- Output shaft and last wheel of a servo, ±90° of travel.
- Datum: axis and lower end; heights upward, mm.
- Lower bearing 6 x 10 x 2.5 from 0, on a fixed post inside the gear; upper 6 x 10 x 3 from 8.6, around the shaft, with 0.2 end play below it.
- Pinion: steel, 13 teeth, module 0.4, 20°, shift +0.4, 11.0 centres, from 1.9; ratio 42 to 13.
- A Ø14.45 wheel on the pinion's axis passes from 6.0 to 8.0.
- Sensor blade: Ø2.6 D, flat 0.7 off axis with ribs to 0.84, from 2.4 to 5.0.
- Ø2 x 5 stop pin at radius 5.9, a quarter turn anticlockwise from the blade's flat seen from above, top at 8.1, 120 N.
- Horn: 25 teeth, Ø5.96, M3 screw; case top 12.8, spline tip 16.6.
- 0.71 N m; 71 N sideways at 15.6.
- 20,000 a year.

Spline, D-shaped socket and blind pin hole are slow to cut one by one, so the blank is metal injection moulded in stainless 420. Teeth, thread and bearing seats are then machined. The gear is hardened, and both seats are ground.

A 12 mm collar holds the lower bearing in a 9.99 mm press seat with a 1.0 mm wall. The 42 teeth have a 3.5 mm face. Above them the hub is 7.0 mm, which clears the passing wheel by 0.28 mm, and the 5.99 mm journal slides into the upper bearing.

The socket's flat lies 0.8 mm off the axis, so the blade's ribs are crushed by 0.04 mm and take up the play. The pin hole is 2.3 mm deep and stops 0.6 mm above the bearing seat.

The M3 hole is 6.5 mm deep, leaving 3 mm of solid steel above the socket. At the spline's foot the pull bends the hollow section by 71 x 3.7 / 13.6 = 19 MPa.

CAD program (CadQuery, mm):

```python
"""Output gear."""

import math
import cadquery as cq

FLOOR_Z, FLOOR_T = 21.7, 1.1
FLOOR_TOP = FLOOR_Z + FLOOR_T
PRESSURE_ANGLE, CLOSE_BACKLASH = 20, 0.015  # backlash off each tooth; the last two meshes, which the horn feels, are cut close
OUTPUT_WHEEL = (0.4, 42, -0.4, CLOSE_BACKLASH)  # module, teeth, shift, backlash
FIRST_FACE = 1.0
SECOND_FACE = 1.3
OUTPUT_FACE = 3.5
LEAD_IN = 0.2
BUSH_FLANGE_T = 0.3
GEAR_GAP = 0.6
PINION_PROUD = 0.1
DECK_BUSH_Z = FLOOR_TOP + 0.1
FIRST_PINION_Z = DECK_BUSH_Z + BUSH_FLANGE_T
FIRST_WHEEL_Z = FIRST_PINION_Z + PINION_PROUD
SECOND_WHEEL_Z = OUTPUT_Z = FIRST_WHEEL_Z + FIRST_FACE + GEAR_GAP
OUTPUT_WHEEL_Z = SECOND_WHEEL_Z + SECOND_FACE + GEAR_GAP
SPLINE_TEETH, SPLINE_D, SPLINE_ROOT_D, SPLINE_LAND, SPLINE_Z, SPLINE_TOP = 25, 5.96, 5.36, 0.14, 36.8, 41.5  # 25T servo horn spline
SPLINE_CHAMFER = 0.4
HORN_THREAD = 3
HORN_TAP_DRILL = 2.5
HORN_THREAD_L = 5
HORN_HOLE_L = 6.5
COLLAR_D, HUB_D, HUB_R, HUB_TOP = 12, 7.0, 0.5, 33.3
SOCKET_D, SOCKET_FLAT, SOCKET_DEPTH, SOCKET_CHAMFER = 2.64, 0.8, 4.4, 0.3  # a D, which takes the potentiometer's shaft one way only
STOP_R = 5.9
STOP_HOLE_DEPTH = 2.3
STOP_PIN_D = 2
UPPER_BORE = 6
LOWER_OUTSIDE, LOWER_WIDTH = 10, 2.5
RELIEF_D = 8.8
RELIEF_DEPTH = 0.2
JOURNAL_D = UPPER_BORE - 0.01
LOWER_SEAT_D = LOWER_OUTSIDE - 0.01


def polar(radius, degrees):
    return radius * math.cos(math.radians(degrees)), radius * math.sin(math.radians(degrees))


def tip_d(gear):
    module, teeth, shift, _ = gear
    return module * (teeth + 2 + 2 * shift)


def around(cutter, count):
    """Copies of a cutter about the axis, half a pitch off +x."""
    shape = cutter.val()
    return cq.Workplane("XY").polarArray(0, 180 / count, 360, count).eachpoint(lambda loc: shape.moved(loc), True)


def tooth_gaps(gear, z, width):
    """The spaces between the involute teeth of a gear, with a tooth on +x."""
    m, teeth, shift, backlash = gear
    angle = math.radians(PRESSURE_ANGLE)
    pitch = m * teeth / 2
    base, root, over = pitch * math.cos(angle), pitch - m * (1.25 - shift), tip_d(gear) / 2 + 0.1 * m
    half_tooth = (m * (math.pi / 2 + 2 * shift * math.tan(angle)) - backlash) / (2 * pitch)

    def flank(radius, side):
        roll = math.acos(min(base / radius, 1))
        half_gap = math.pi / teeth - half_tooth - (math.tan(angle) - angle) + (math.tan(roll) - roll)
        return polar(radius, side * math.degrees(half_gap))

    foot = root + 0.2 * m
    start = base if base > foot + 0.1 * m else foot
    gap = cq.Workplane("XY", origin=(0, 0, z)).moveTo(*flank(foot, -1)).threePointArc((root, 0), flank(foot, 1))
    if start > foot:
        gap = gap.lineTo(*flank(start, 1))
    gap = (
        gap.threePointArc(flank((start + over) / 2, 1), flank(over, 1))
        .threePointArc((over, 0), flank(over, -1))
        .threePointArc(flank((start + over) / 2, -1), flank(start, -1))
        .close()
        .extrude(width)
    )
    return around(gap, teeth)


WHEEL_FROM = OUTPUT_WHEEL_Z - OUTPUT_Z
WHEEL_TO = WHEEL_FROM + OUTPUT_FACE
HUB_TO, SPLINE_FROM, OUTPUT_L = HUB_TOP - OUTPUT_Z, SPLINE_Z - OUTPUT_Z, SPLINE_TOP - OUTPUT_Z
SOCKET_FROM = LOWER_WIDTH + RELIEF_DEPTH


def spline_grooves():
    root, over = SPLINE_ROOT_D / 2, SPLINE_D / 2 + 0.03
    mouth = math.pi * SPLINE_D / SPLINE_TEETH - SPLINE_LAND
    groove = (
        cq.Workplane("XY", origin=(0, 0, SPLINE_FROM))
        .polyline([(root, -SPLINE_LAND / 2), (over, -mouth / 2), (over, mouth / 2), (root, SPLINE_LAND / 2)])
        .close()
        .extrude(OUTPUT_L - SPLINE_FROM)
    )
    return around(groove, SPLINE_TEETH)


def blade_socket():
    """The socket for the potentiometer's blade, with its lead-in."""
    def section(wider):
        radius, flat = SOCKET_D / 2 + wider, SOCKET_FLAT + wider
        half = math.sqrt(radius**2 - flat**2)
        return (
            cq.Workplane("XY", origin=(0, 0, SOCKET_FROM))
            .moveTo(-half, flat)
            .threePointArc((0, -radius), (half, flat))
            .close()
        )

    return section(0).extrude(SOCKET_DEPTH).union(section(SOCKET_CHAMFER).extrude(SOCKET_CHAMFER, taper=45))


def stop_hole():
    """A blind hole for the stop pin, above the lower bearing's seat."""
    return (
        cq.Workplane("XY", origin=(-STOP_R, 0, WHEEL_TO - STOP_HOLE_DEPTH))
        .circle(STOP_PIN_D / 2)
        .extrude(STOP_HOLE_DEPTH + 1)
    )


tip, spline, seat = tip_d(OUTPUT_WHEEL) / 2, SPLINE_D / 2, LOWER_SEAT_D / 2
hub_root = cq.selectors.BoxSelector((-HUB_D, -HUB_D, WHEEL_TO - 0.1), (HUB_D, HUB_D, WHEEL_TO + 0.1), boundingbox=True)
gear = (
    cq.Workplane("XZ")
    .polyline([(0, SOCKET_FROM), (RELIEF_D / 2, SOCKET_FROM), (RELIEF_D / 2, LOWER_WIDTH), (seat, LOWER_WIDTH), (seat, LEAD_IN), (seat + LEAD_IN, 0),
               (COLLAR_D / 2, 0), (COLLAR_D / 2, WHEEL_FROM), (tip, WHEEL_FROM), (tip, WHEEL_TO - LEAD_IN), (tip - LEAD_IN, WHEEL_TO), (HUB_D / 2, WHEEL_TO), (HUB_D / 2, HUB_TO),
               (JOURNAL_D / 2, HUB_TO), (JOURNAL_D / 2, SPLINE_FROM), (spline, SPLINE_FROM), (spline, OUTPUT_L - SPLINE_CHAMFER), (spline - SPLINE_CHAMFER, OUTPUT_L), (0, OUTPUT_L)])
    .close()
    .revolve(360, (0, 0, 0), (0, 1, 0))
    .edges(hub_root)
    .fillet(HUB_R)
    .cut(tooth_gaps(OUTPUT_WHEEL, WHEEL_FROM, OUTPUT_FACE))
    .cut(spline_grooves())
)
# Tapped hole for the horn screw
gear = (
    gear.faces(">Z").workplane(origin=(0, 0, 0))
    .cskHole(HORN_THREAD, HORN_THREAD + 2 * LEAD_IN, 90, HORN_THREAD_L)
    .faces(">Z").workplane(origin=(0, 0, 0))
    .hole(HORN_TAP_DRILL, HORN_HOLE_L)
)

result = gear.cut(blade_socket()).cut(stop_hole())
```
